A servo rotor's sheet packs and balance plates are pushed onto the shaft against a collar, and something has to keep them there.
- Take the rear face of the last plate as zero. The shaft's seat is 36.04 h6 and stays at full size to +9; from +11 on it is 31 mm.
- A keyway 6 mm wide runs along the whole seat.
- The stack's height varies by some tenths of a millimetre, and no gap may remain.
- Hold at least 1,000 N along the shaft at any tolerance, up to 4,000 rpm.
- The part must pass a 66 mm bore with the rotor.
- One per motor, 6,000 a year.

A circlip needs a groove at a fixed place, and this stack has no fixed height. A plain press ring can stop wherever the last plate happens to be, so I use one, 8 mm long.

It is turned from S355 tube, 44 mm outside, with a 35.99 JS7 bore. On the seat that is 0.02 to 0.06 mm tight. At the loose end the pressure is about 20 MPa, which over 7 mm of contact at 0.12 friction holds some 1,800 N after taking off the keyway. At the tight end the hoop stress is about 300 MPa, close to the steel's 355, so I would not make the fit tighter.

The leading edge has a lead-in, 0.5 mm by 1 mm long, to start it straight. The ring is round and needs no tongue, since it carries no torque.

The part in CadQuery (millimetres):

```python
"""Core ring."""

import cadquery as cq

LEAD_IN = 0.5
CORE_RING_D = 44
CORE_RING_BORE = 35.99
CORE_RING_L = 8

CORE_RING_PATH = [(CORE_RING_BORE / 2 + LEAD_IN, 0), (CORE_RING_BORE / 2, 2 * LEAD_IN), (CORE_RING_BORE / 2, CORE_RING_L)]

result = (
    cq.Workplane("XZ")
    .polyline([*CORE_RING_PATH, (CORE_RING_D / 2, CORE_RING_L), (CORE_RING_D / 2, 0)])
    .close()
    .revolve(360, (0, 0, 0), (0, 1, 0))
)
```
